- Removable pivot of a concealed door hinge on a wall cabinet. With the pins drawn upward, the door comes off.
- Datum: z = 0 on top of the door's fork. The fork has two eyes bored 5.0 mm, at z = 0 to -9.25 and -26.75 to -36.
- Between them turns the cabinet's knuckle, 16 mm high and also bored 5.0. The halves are welded to separate panels, so the bores may be slightly out of line.
- The door's rim is 5.5 mm from the axis and its sheet 8.5 mm.
- The door swings 110° by hand, and the pin must not work its way out.
- The fork rests on the knuckle, so the pin carries no weight along its length. Across it, the lowest hinge takes about 200 N when the door is pushed against its stay.
- Dry plant room, up to 40 °C.
- 1,800 needed a year.

This is a plain headed pin, dropped in from above and held by a clip below, so the door can be taken off without touching a weld.

I turn it from 11SMnPb30 bar, which cuts cleanly at 1,800 a year, and zinc plate it against rust.

- **Diameter 4.8 mm:** the 0.2 mm of clearance lets one pin pass three bores that aren't quite in line. Bending at the knuckle is 100 N × (13.4 - 4) mm / 10.9 mm³ = 86 MPa, which this steel bears easily.
- **Head 8 × 2 mm:** it can't pass the 5 mm eye, and its edge stays 1.5 mm from the door's rim.
- **Groove:** 3.2 mm in diameter and 0.64 wide, it starts 36.1 mm below the head. A 0.6 mm clip there leaves 0.14 mm of end play under the 36 mm fork: 0.1 below the fork and 0.04 in the groove. The groove lies outside the eyes, so the door's load doesn't pass through it. It suits an E-clip DIN 6799 size 3.2, for shafts of 4 to 5 mm. Size 4 is made for shafts of 5 to 7 mm, and this pin is 0.2 mm too thin for it, so the parts list must call for size 3.2.
- **Tip:** 2.26 mm of pin remains below the groove to back the clip. A 0.5 mm chamfer helps it find the next bore.

CAD program (FreeCAD, mm):

```python
"""Hinge pin."""

import FreeCAD as App
import Part
from FreeCAD import Vector

HINGE_PIN_D = 5
HINGE_H = 36
PIN_HEAD_D, PIN_HEAD_H, PIN_TAIL, CLIP_GROOVE = 8, 2, 3, (3.2, 0.64)  # groove for an E-clip DIN 6799 3.2
SLIP_FIT = 0.1
END_PLAY = 0.1


def groove(shape, d, z0, z1):
    """A turned groove in the shape, down to the diameter d."""
    ring = Part.makeCylinder(d, z1 - z0, Vector(0, 0, z0))
    core = Part.makeCylinder(d / 2, z1 - z0, Vector(0, 0, z0))
    return shape.cut(ring.cut(core))


length = HINGE_H + PIN_TAIL
pin = Part.makeCylinder(HINGE_PIN_D / 2 - SLIP_FIT, length, Vector(0, 0, -length))
pin = pin.makeChamfer(0.5, [min(pin.Edges, key=lambda e: e.CenterOfMass.z)])
pin = pin.fuse(Part.makeCylinder(PIN_HEAD_D / 2, PIN_HEAD_H)).removeSplitter()
pin = groove(pin, CLIP_GROOVE[0], -HINGE_H - END_PLAY - CLIP_GROOVE[1], -HINGE_H - END_PLAY)

result = pin
Part.show(result)
```
